This cross-beam carries the hand control of a driverless truck between the body's two side panels. The datum is the control post's axis. The panels' inner faces are at x ±394. Ledges on them carry the beam from below, with M8 threads at x ±376, y ±35. The front cover is 81 mm ahead.

On top stands a bearing housing of 120 mm diameter, with four M6 screws on a 104 mm circle, at 45° to the beam's length. Its lower bearing rests on the beam: outer ring 47 mm, inner ring 32 mm across. The 25 mm post and its 31 mm retaining ring turn in the middle and reach below. An angle sensor hangs underneath on two M4 screws, 68 mm apart across the truck, and a horn on an M8 stud at x −200. A person may pull with 500 N at 431 mm above the beam. 200 a year.

A pull on the grips twists the beam, so stiffness decides. The pull gives about 218 N·m, half to each side. In a flat plate 120 wide and 10 thick that is 29 MPa, and the grips give way by about 5 mm. An 8 mm plate would nearly double that. A box would be stiffer, but a plate takes all the screws directly.

It is laser-cut from S235, tapped and powder-coated. The width matches the housing's flange. At 774 mm long it leaves 7 mm to each panel, so it can be lowered between them onto the ledges. The 9 mm holes leave the M8 screws only 0.5 mm each way, and freely welded ledges scatter by more, so the ledges must be welded on while screwed to a bare beam as a gauge.

The middle hole is 38 mm. That supports the bearing's outer ring but stays clear of the inner ring, the post and its retaining ring. The beam thus keeps the bearings in from below without a cover. Housing, sensor and horn use threads in the plate, so they and the post are fitted on the bench.

The part in CadQuery (millimetres):

```python
"""Tiller beam."""

import cadquery as cq

HALF = 400                      # half the body's width
WALL = 6                        # side panels and bulkhead
INNER = HALF - WALL
BEAM_T = 10
BEAM_W = 120
BEAM_SCREW_X = 376
BEAM_SCREW_DY = 35
HORN_X = -200
CLEAR = {3: 3.4, 4: 4.5, 5: 5.5, 6: 6.6, 8: 9, 10: 11, 12: 13.5}


def make_tiller_beam():
    return (
        cq.Workplane("XY")
        .box(2 * (INNER - 7), BEAM_W, BEAM_T, centered=(True, True, False))
        .edges("|Z")
        .fillet(6)
        .faces(">Z")
        .workplane(origin=(0, 0, 0))
        .hole(38)
        .rarray(2 * BEAM_SCREW_X, 2 * BEAM_SCREW_DY, 2, 2)
        .hole(CLEAR[8])
        .polarArray(104 / 2, 45, 360, 4)
        .hole(6)
        .polarArray(68 / 2, 0, 360, 2)
        .hole(4)
        .pushPoints([(HORN_X, 0)])
        .hole(8)
    )


result = make_tiller_beam()
```
